Design the support that carries a blower in the bottom of an air shower's side case. The blower weighs 8.8 kg, runs at 2650 rpm and stands on four rubber mounts of 20 N/mm each. The support must be much stiffer than the mounts, or they no longer set how the blower bounces.

Heights are from the case's floor, depths from the face of the inner wall.
- The mounts' undersides are at 141.5 mm. They stand 245 mm apart along the wall and at depths of 45 and 175 mm.
- Each mount is 20 mm across and has an M6 stud pointing 18 mm down. Its nut is fitted and removed by hand from the chamber, through an opening in the inner wall. The opening is 750 mm wide and starts 41.5 mm up.
- The floor is flat between depths of 4 and 195 mm. Along the wall, the nearest floor anchor is 267 mm from the middle of the mounts.

The air here is coarsely filtered room air, 5 to 40 °C. Yearly need: 1000, two per booth.

A hat-shaped bridge does this in one piece: 2 mm stainless 304, laser-cut and folded four times. It is 141.5 mm high and 160 mm deep.

**Open toward the chamber.** The fold lines run front to back, so the fitter looks into a tunnel 291 mm wide and 139.5 mm high. The wall below the opening hides the lowest 41.5 mm, which leaves 98 mm for his hand. He can reach all four nuts, including the rear pair.

**Legs close to the mounts.** The crown is 295 mm wide, which puts each leg's middle 24 mm outside the holes. A pair of mounts carries 44 N, and the crown gives 44 x 24² x (3 x 293 - 4 x 24) / (6 x 200,000 x 107) = 0.15 mm. The mounts themselves sink 22 / 20 = 1.1 mm. In 1 mm sheet the crown would give eight times as much and be as soft as the rubber.

**Feet.** Flanges of 20 mm turn outward, where they can be reached for welding to the floor. The four holes are 6.6 mm for the M6 studs.

The part in OpenSCAD (millimetres):

```openscad
// Blower stand. The origin is on the case's floor, midway between the mounts, 110 mm behind the inner wall's face;
// x runs along the wall, y front to back and z up.

$fn = 96;

DECK_T = 1.5;
PLATE_T = 2;
CLEAR = [[3, 3.4], [4, 4.5], [5, 5.5], [6, 6.6]];  // clearance holes by thread
BASE_TUBE = 40;
BASE_H = BASE_TUBE + PLATE_T;
FLANGE = 20;
BLOWER_H = 380;
CHEEK_FOOT_Y = 165;
MOUNT_XS = [-100, 145];
MOUNT_Z = 65;
MOUNT_H = 30;
STAND_W = 160;
STAND_END = 25;
STAND_H = BLOWER_H - CHEEK_FOOT_Y - MOUNT_H - BASE_H - DECK_T;

span = MOUNT_XS[1] - MOUNT_XS[0];
eps = 0.01;

function unit(v) = v / norm(v);
function left(v) = [-v.y, v.x];
function turned(v, angle) = [v.x * cos(angle) - v.y * sin(angle), v.x * sin(angle) + v.y * cos(angle)];

// Arc of the bend at p between the directions a and b, on the face that lies d to the left of the path.
function bend(p, a, b, t, d) =
    let (
        angle = atan2(cross(a, b), a * b),
        s = sign(angle),
        r = s > 0 ? 2 * t : t,
        centre = p + s * r * (left(a) + left(b)) / (1 + a * b),
        steps = ceil($fn * abs(angle) / 360)
    )
    [for (i = [0:steps]) centre - (s * r - d) * turned(left(a), angle * i / steps)];

// One face of the sheet, d to the left of the path.
function face(path, t, d) =
    let (
        last = len(path) - 1,
        ways = [for (k = [0:last - 1]) unit(path[k + 1] - path[k])]
    )
    [
        path[0] + d * left(ways[0]),
        for (k = [1:last - 1]) each bend(path[k], ways[k - 1], ways[k], t, d),
        path[last] + d * left(ways[last - 1])
    ];

// Section of a folded sheet that lies to the left of the path; inner radii are one thickness.
module folded(path, t) {
    others = face(path, t, t);
    polygon(concat(face(path, t, 0), [for (i = [len(others) - 1:-1:0]) others[i]]));
}

module hat(width, height, brim, t) {
    half = width / 2 - t;
    folded([
        [-width / 2 - brim, 0], [-half, 0], [-half, height - t],
        [half, height - t], [half, 0], [width / 2 + brim, 0]
    ], t);
}

module stand() {
    difference() {
        rotate([90, 0, 0])
            linear_extrude(height = STAND_W, center = true)
                hat(span + 2 * STAND_END, STAND_H, FLANGE, PLATE_T);
        for (x = [-span / 2, span / 2], y = [-MOUNT_Z, MOUNT_Z])
            translate([x, y, STAND_H - PLATE_T - eps])
                cylinder(h = PLATE_T + 2 * eps, d = lookup(6, CLEAR));
    }
}

stand();
```
